Fifteen first links a year are needed for the fingers of a prosthetic hand, with pivots 42 mm apart and 20 mm from finger to finger. At the rear pivot, the datum, the link turns 0 to 90 degrees over a tongue 7.4 mm wide and 5.3 mm in radius, on a 5.95 x 8 mm bush with an M3 screw, and stops against a flat face at x -6.5 that reaches 9.2 mm toward the back; at the front pivot the next link's fork, with an 8 mm gap and the same bush, also turns 0 to 90 degrees and stops on a face at x 35.5. A 0.6 mm closing cord with 35 N runs through, a 7 x 1 mm elastic lies along the back 5.3 mm from the pivots' line, and a knock of 30 N can hit the fingertip 95 mm out.

A knock on the straight finger sets the rear end. The stop flats stand 4.5 to 9.2 mm behind the axis and take 30 x 95 / 6.85 = 416 N on about 20 mm², 21 MPa. Flats kept within the link's 13 mm depth, from 3.1 to 6.5 mm, would take 42. So the heel grows lugs on the back.

PLA printing suits a shape with inner ways; the fork is then drilled 3.2 mm and the front tongue reamed 6 mm. The link is 13 mm wide. Its 8 mm fork leaves cheeks of 2.5 mm, which the bush keeps apart when the nut is tightened. The heel is flared inside, to lead the tongue in.

The cord's way has a nose of 5 mm radius at each end, so the cord never bends over an edge. A channel 8 mm wide and 1.2 deep guides the elastic, with two pilot holes for its screws.

CAD program (CadQuery, mm):

```python
"""Finger proximal."""

from math import atan2, degrees, hypot

import cadquery as cq

LEAD_IN = 0.3
TAP17_PILOT = 1.35
LINK_W = 13
LINK_R = 6.5
CHEEK_R = 8
EDGE_R = 0.4
FORK_GAP, SIDE_GAP, WEB_GAP, CHANNEL_DEPTH, FORK_LEAD = 8, 0.3, 0.4, 1.2, (1.5, 0.5)
TONGUE_W, TONGUE_R = FORK_GAP - 2 * SIDE_GAP, LINK_R - CHANNEL_DEPTH
WEB_X = TONGUE_R + WEB_GAP
ROOT_STOP, HEEL_RELIEF, LUG_X, LUG_R = (4.5, 9.2), 0.6, (-2, 6), 6
PIVOT_HOLE = 3.2
BUSH_HOLE = 6
TENDON_D = 0.6
TENDON_WAY = 1.6
GROOVE_W = 2.4
NOSE_R, ROOT_GUIDE, MIDDLE_GUIDE = 5, (5.2, 3.5, 10.5), (4.6, 2.3, 10.5)
PROXIMAL_L = 42
ROOT_SCREW_X, BLOCK_SCREW_X, STRIP_PILOT_L = 9.5, -10.5, 4.5


def way_z(guide):
    """The middle of a way, against whose gripping side the taut tendon lies."""
    return guide[1] - (TENDON_WAY - TENDON_D) / 2


def nose(guide, side, pivot=0):
    """The centre (x, z) of the nose before (side -1) or beyond (1) the pivot at that x."""
    return pivot + side * guide[2], guide[1] + TENDON_D / 2 + NOSE_R


def tongue(guide):
    """The inner half of a hinge, about its pivot, with the round groove over which the tendon runs."""
    body = (
        cq.Workplane("XZ")
        .moveTo(-LINK_R - 1, -TONGUE_R)
        .lineTo(0, -TONGUE_R)
        .threePointArc((TONGUE_R, 0), (0, TONGUE_R))
        .lineTo(-LINK_R - 1, TONGUE_R)
        .close()
        .extrude(TONGUE_W / 2, both=True)
        .cut(cq.Workplane("XZ").circle(BUSH_HOLE / 2).extrude(TONGUE_W, both=True))
        .edges("%CIRCLE")
        .edges(cq.selectors.RadiusNthSelector(0))
        .chamfer(LEAD_IN)
    )
    groove = (
        cq.Workplane("XZ")
        .center(0, way_z(guide) - GROOVE_W / 2 + LINK_R)
        .rect(4 * LINK_R, 2 * LINK_R)
        .extrude(GROOVE_W / 2, both=True)
        .cut(cq.Workplane("XZ").circle(guide[0] - TENDON_D / 2).extrude(GROOVE_W, both=True))
    )
    return body.cut(groove)


def fork():
    """The space in the outer half of a hinge. Its heel is flared inside, to lead the tongue and the bush in."""
    (reach, flare), half = FORK_LEAD, FORK_GAP / 2
    gap = cq.Workplane("XY", origin=(-LINK_R, 0, 0)).box(
        LINK_R + WEB_X, FORK_GAP, 2 * ROOT_STOP[1], centered=(False, True, True)
    )
    lead = (
        cq.Workplane("XY", origin=(0, 0, -BUSH_HOLE / 2))
        .polyline([
            (reach - LINK_R, half),
            (-LINK_R, half + flare),
            (-LINK_R, -half - flare),
            (reach - LINK_R, -half),
        ])
        .close()
        .extrude(2 * LINK_R)
    )
    pivot = cq.Workplane("XZ").circle(PIVOT_HOLE / 2).extrude(LINK_W / 2, both=True)
    return gap.union(lead).union(pivot)


def tendon_slot(start, end, first, last):
    """The tendon's way from x = start to end. Its gripping side is two noses and the flat that touches both."""
    under = [(x, z - NOSE_R - TENDON_WAY) for x, z in (first, last)]
    dx, dz = last[0] - first[0], last[1] - first[1]
    grip = (
        cq.Workplane("XZ")
        .pushPoints([((first[0] + last[0]) / 2, (first[1] + last[1]) / 2)])
        .slot2D(hypot(dx, dz) + 2 * NOSE_R, 2 * NOSE_R, degrees(atan2(dz, dx)))
        .extrude(GROOVE_W, both=True)
    )
    return (
        cq.Workplane("XZ")
        .polyline([
            (start, under[0][1]),
            *under,
            (end, under[-1][1]),
            (end, LINK_R + 1),
            (start, LINK_R + 1),
        ])
        .close()
        .extrude(GROOVE_W / 2, both=True)
        .cut(grip)
    )


length, near, far = PROXIMAL_L, ROOT_GUIDE, MIDDLE_GUIDE
end = length - LINK_R

# The inner end is relieved down to its flat, which alone meets the shoulder.
part = (
    cq.Workplane("XZ")
    .polyline([
        (HEEL_RELIEF - LINK_R, LINK_R),
        (-LINK_R, -ROOT_STOP[0]),
        (-LINK_R, -ROOT_STOP[1]),
        (LUG_X[0], -ROOT_STOP[1]),
        (LUG_X[1], -LINK_R),
        (end, -LINK_R),
        (end, LINK_R),
    ])
    .close()
    .extrude(LINK_W / 2, both=True)
    .edges(cq.selectors.NearestToPointSelector((HEEL_RELIEF - LINK_R, 0, LINK_R)))
    .fillet(CHEEK_R)
    .edges(cq.selectors.NearestToPointSelector((LUG_X[0], 0, -ROOT_STOP[1])))
    .fillet(LUG_R)
    .faces("|Y")
    .edges("not >X")
    .chamfer(EDGE_R)
)

channel = cq.Workplane("XY", origin=(0, 0, -ROOT_STOP[1])).box(
    length, FORK_GAP, ROOT_STOP[1] - TONGUE_R, centered=(False, True, False)
)
strip_pilots = (
    cq.Workplane("XY", origin=(0, 0, -TONGUE_R))
    .pushPoints([(ROOT_SCREW_X, 0), (length + BLOCK_SCREW_X, 0)])
    .circle(TAP17_PILOT / 2)
    .extrude(STRIP_PILOT_L)
)

result = (
    part.cut(channel)
    .union(tongue(far).translate((length, 0, 0)))
    .cut(fork())
    .cut(tendon_slot(WEB_X, end, nose(near, 1), nose(far, -1, length)))
    .cut(strip_pilots)
)
```
